A loader's hollow arm tube must be fixed to the output of the reducer that rolls it.

Datum: centre of the reducer's output face; the arm runs away from it along its axis, in mm.
- Reducer: output boss 85 in diameter, eight M4 threads on a 74 circle.
- Arm tube: starts 12 from the face. Its opening is 54 × 35, sized for 58 of depth. M5 countersunk screws pass its top and bottom walls at 17 either side of the middle, 14 and 44 from its end.
- A cable sleeve, 20 in diameter, comes through the reducer's middle and is glued into the flange; it ends 52 from the face.
- The flange turns in a cover opening 96 wide. The cover's sheet lies 8.5 to 10 from the face, and the stop pin turns behind it.
- Roll stop: a 6 mm pin must stand out radially, 4.5 from the face and 22.5° from the vertical. It takes 1.45 kN at a radius of 51.
- Worst moment: 540 N m, when the swing hits its stop.
- 300 a year.

The 540 N m has to pass from a round boss into a rectangular tube. A disc and a plug in one piece do this without a joint between them, so the part is milled from a 6061 block.

The disc is 92 mm across, 2 mm clear of the cover all round, and 12 mm thick. A rim 2.5 mm high fits over the 85 mm boss and centres the arm. The eight M4 heads are sunk 4.5 mm and lie outside the plug, where a key reaches them before the tube goes on.

The plug is 53.85 × 34.85 mm, 0.15 mm smaller than the opening, and 56 mm long, so the tube bears on it over nearly the whole sized depth. Eight M5 threads, four above and four below, hold the tube.

A 20.1 mm bore takes the sleeve. The stop pin's hole is reamed slightly under 6 mm for a press fit, with a flat bottom 36 mm from the axis.

The model, in build123d:

```python
"""Root flange. It lies on the roll reducer with y = 0, and its plug carries the arm tube."""

import math
from typing import NamedTuple
from build123d import *

def pm(a):
    return -a, a


def grid(us, vs):
    return [(u, v) for u in us for v in vs]


def polar(r, degrees, at=(0, 0)):
    return at[0] + r * math.cos(math.radians(degrees)), at[1] + r * math.sin(math.radians(degrees))


def ring(circle, count, start=0, at=(0, 0)):
    return [polar(circle / 2, start + k * 360 / count, at) for k in range(count)]


PITCH = {3: 0.5, 4: 0.7, 5: 0.8, 6: 1.0, 8: 1.25, 10: 1.5, 12: 1.75, 20: 2.5}
CLEARANCE = {3: 3.4, 4: 4.5, 5: 5.5, 6: 6.6, 8: 9, 10: 11, 12: 13.5}
COUNTERBORE = {3: 6, 4: 7.5, 5: 9.5, 6: 11, 8: 14}
LEAD_IN = 0.5
PLAY, GRIP = 0.04, 0.01  # play widens the rim's bore over the boss, and three times the grip comes off the stop pin's hole


class Reducer(NamedTuple):
    flange: float
    height: float
    circle: float
    screw: int
    count: int
    pilot: float
    pilot_length: float
    output: float
    output_z: float
    output_circle: float
    cup: float
    shaft: int
    bore: float
    shaft_length: float


ROLL_REDUCER = Reducer(110, 37, 102, 4, 12, 85, 10, 85, 46, 74, 63, 26, 21, 41)
ROLL_RANGE = (-145, 190)  # it turns a blank right over
ROLL_SLEEVE = (20, 1, 140)
ROLL_PIN_R = (36, 54)
ROLL_PIN_ANGLE = 90 - sum(ROLL_RANGE) / 2
ARM_W = 60
ARM_H = 44
ARM_SIDE = 3.5
ARM_TOP = 5
ROOT_D, ROOT_T, ROOT_PILOT, PLUG_L = 92, 12, 2.5, 56
SOCKET_STOCK, PLUG_PLAY = 0.5, 0.15  # both ends of the extruded bore are sized for their plugs
PLUG_SCREWS = grid(pm(17), (-26, -56))


def outline(points):
    """A closed outline through points (u, v), rounded where a point is (u, v, radius)."""
    corners = []
    for before, point, after in zip(points[-1:] + points[:-1], points, points[1:] + points[:1]):
        here = Vector(*point[:2])
        if len(point) < 3 or not point[2]:
            corners.append([here])
            continue
        a, b = (Vector(*before[:2]) - here).normalized(), (Vector(*after[:2]) - here).normalized()
        half = math.acos(a.dot(b)) / 2
        reach = point[2] / math.tan(half)
        corners.append([here + a * reach, here + (a + b).normalized() * (point[2] / math.sin(half) - point[2]), here + b * reach])
    edges = []
    for corner, following in zip(corners, corners[1:] + corners[:1]):
        if len(corner) == 3:
            edges.append(Edge.make_three_point_arc(*corner))
        if (following[0] - corner[-1]).length > 1e-6:
            edges.append(Edge.make_line(corner[-1], following[0]))
    return Face(Wire(edges))


def rounded(w, h, r=0, at=(0, 0)):
    return outline([(at[0] + u * w / 2, at[1] + v * h / 2, r) for u, v in ((-1, -1), (1, -1), (1, 1), (-1, 1))])


def disc(d, at=(0, 0)):
    return Face(Wire.make_circle(d / 2, Plane((*at, 0))))


def pad(sketch, axis, start, end, mode=Mode.ADD):
    """Extrudes a sketch, drawn in the other two coordinates, along an axis."""
    plane = {"X": Plane.YZ.offset(start), "Y": Plane.XZ.offset(-start), "Z": Plane.XY.offset(start)}[axis]
    faces = sketch if isinstance(sketch, list) else [sketch]
    extrude([plane * face for face in faces], end - start, dir=WAYS["+" + axis], mode=mode)


def pocket(sketch, axis, start, end):
    pad(sketch, axis, start, end, Mode.SUBTRACT)


WAYS = {"+X": (1, 0, 0), "-X": (-1, 0, 0), "+Y": (0, 1, 0), "-Y": (0, -1, 0), "+Z": (0, 0, 1), "-Z": (0, 0, -1)}


def on(face, level, points):
    """Spots on the face that looks along face and lies at level."""
    k = "XYZ".index(face[1])
    return [Plane((*point[:k], level, *point[k:]), z_dir=WAYS[face]) for point in points]


class Holes(NamedTuple):
    """kind: tap, clear (for a screw of size d, counterbored by head), sunk (countersunk), drill, flared (drilled, with a wide mouth) or ream."""
    kind: str
    d: float
    depth: float
    spots: list
    through: bool = True
    head: float = 0

    @property
    def drill(self):
        return {"tap": lambda d: round(d - PITCH[d], 1), "ream": lambda d: round(d - 0.2, 1), "drill": float, "flared": float}.get(self.kind, CLEARANCE.get)(self.d)

    @property
    def drill_depth(self):
        return self.depth + (0 if self.through else 2 * PITCH[self.d] if self.kind == "tap" else 0.5 if self.kind == "ream" else 0)

    @property
    def sink(self):
        return 1.5 * self.d if self.kind == "flared" else round(2.24 * self.d + 0.2, 1)

    def section(self):
        d = self.d if self.kind in ("tap", "ream") else self.drill
        mouth = ([(self.sink, 0), (d, (d - self.sink) / 2)] if self.kind in ("sunk", "flared") else
                 [(COUNTERBORE[self.d], 0), (COUNTERBORE[self.d], -self.head), (d, -self.head)] if self.head else [(d, 0)])
        if self.through:
            return [(0, 0), *mouth, (d, -self.depth), (0, -self.depth)]
        pilot = [(self.drill, -self.depth), (self.drill, -self.drill_depth)] if self.drill_depth > self.depth else []
        return [(0, 0), *mouth, (d, -self.depth), *pilot, (0, -self.drill_depth - self.drill / 2 / math.tan(math.radians(70)))]

    def seats(self, proud=0):
        """Where the heads of the screws bear."""
        return [spot.offset(proud - self.head).location for spot in self.spots]

    def backs(self):
        """The far mouths, looking out."""
        return [spot.offset(-self.depth).location * Rot(180, 0, 0) for spot in self.spots]

    def threads(self):
        return [{"male": False, "d": self.d, "pitch": PITCH[self.d], "from": list(spot.origin), "to": list(spot.offset(-self.depth).origin)} for spot in self.spots]


def tapped(d, depth, spots, through=False):
    return Holes("tap", d, depth, spots, through)


def clear(d, depth, spots, head=0):
    return Holes("clear", d, depth, spots, True, head)


def drilled(d, depth, spots, through=True):
    return Holes("drill", d, depth, spots, through)


def reamed(d, depth, spots, through=False):
    return Holes("ream", d, depth, spots, through)


def holes(*groups):
    for group in groups:
        cutter = Solid.revolve(Plane.XZ * outline([(d / 2, z) for d, z in group.section()]), 360, Axis.Z)
        with Locations(*group.spots):
            add(cutter, mode=Mode.SUBTRACT)


def lead_in(part, d, level, axis="Z"):
    """Breaks the round edge of diameter d at that level along the axis."""
    edges = [e for e in part.edges().filter_by(GeomType.CIRCLE) if abs(2 * e.radius - d) < 1e-3 and abs(getattr(e.arc_center, axis) - level) < 1e-3]
    chamfer(edges, LEAD_IN)


ARM_INSIDE = (ARM_W - 2 * ARM_SIDE, ARM_H - 2 * ARM_TOP)
ARM_SOCKET = tuple(size + 2 * SOCKET_STOCK for size in ARM_INSIDE)
PLUG_W, PLUG_H = (size - PLUG_PLAY for size in ARM_SOCKET)
PLUG = rounded(PLUG_W, PLUG_H, 3)
ROOT_SCREWS = clear(ROLL_REDUCER.screw, ROOT_T, on("-Y", -ROOT_T, ring(ROLL_REDUCER.output_circle, 8)), head=4.5)
ROOT_PIN_HOLES = reamed(6 - 3 * GRIP, ROOT_D / 2 - ROLL_PIN_R[0], [Plane((x, -4.5, z), z_dir=(x, 0, z)) for x, z in [polar(ROOT_D / 2, ROLL_PIN_ANGLE)]], through=True)
ROOT_HOLES = [ROOT_SCREWS, ROOT_PIN_HOLES] + [tapped(5, 9, on(face, z, PLUG_SCREWS)) for face, z in zip(("-Z", "+Z"), pm(PLUG_H / 2))]
ROOT_BORE_HOLE = drilled(ROLL_SLEEVE[0] + 0.1, ROOT_T + PLUG_L, on("-Y", -ROOT_T - PLUG_L, [(0, 0)]))

with BuildPart() as p:
    pad(disc(ROOT_D), "Y", -ROOT_T, ROOT_PILOT)
    pad(PLUG, "Y", -ROOT_T - PLUG_L, -ROOT_T)
    chamfer(p.edges().group_by(Axis.Y)[0], LEAD_IN)
    pocket(disc(ROLL_REDUCER.output + PLAY), "Y", 0, ROOT_PILOT)
    lead_in(p, ROLL_REDUCER.output + PLAY, ROOT_PILOT, "Y")
    holes(ROOT_BORE_HOLE, *ROOT_HOLES)

result = p.part
```
